A 15 kg battery, 172 wide, 416 long and 126 mm high, slides lengthwise into a robot's chassis and rests on two of these. They lie on a steel base plate, 45 mm either side of its centre line, where there are M4 threads at the middle and 170 mm before and behind it.

Heights from the plate's top: wall flanges with screw heads stand up to 5.8 mm under the battery's edges, and the guides above it are at 135 mm. A technician pushes the battery in and pulls it out by hand, from one end, and it must not catch on the ends of these pieces. The place is dry but dusty. 300 a year.

The battery should slide, not scrape, so the strip is acetal, which runs on painted steel without grease. Each strip carries only about 74 N, so strength decides nothing.

Height does. The strip must lift the battery over the 5.8 mm screw heads and stay under 135 - 126 = 9 mm. At 8 mm it leaves 2.2 mm below and 1 mm above.

It is cut from 20 x 8 mm flat bar, 400 mm long. Both ends are sawn as ramps that rise 8 mm over 13.9 mm, so the battery's edge slides up them instead of catching. With two ramps the strip fits either way round. Three M4 screws sit in countersinks, with their heads flush so that the battery can't catch them. Saw and drill are all it needs.

CAD program (OpenSCAD, mm):

```openscad
// Battery runner.

$fn = 96;
eps = 0.01;

CLEAR = 4.5;  // M4
SINK = 2.24;  // ISO 10642 head, in diameters
RUNNER = [20, 400, 8];
RUNNER_SCREWS = [-170, 0, 170];
RAMP_MITRE = 60;

// A hole down from the origin, with a seat for the screw's head.
module countersink(size, deep) {
    translate([0, 0, -deep - eps])
        cylinder(d = CLEAR, h = deep + 2 * eps);

    // The seat widens at 45 degrees.
    sink = (SINK - 1) * size / 2;
    translate([0, 0, -sink])
        cylinder(r1 = size / 2, r2 = SINK * size / 2 + eps, h = sink + eps);
}

wide = RUNNER[0];
long = RUNNER[1];
high = RUNNER[2];
top = long / 2 - high * tan(RAMP_MITRE);

difference() {
    rotate([90, 0, 90])
        linear_extrude(wide, center = true)
            polygon([[-long / 2, 0], [long / 2, 0], [top, high], [-top, high]]);

    for (y = RUNNER_SCREWS)
        translate([0, y, high])
            countersink(4, high);
}
```
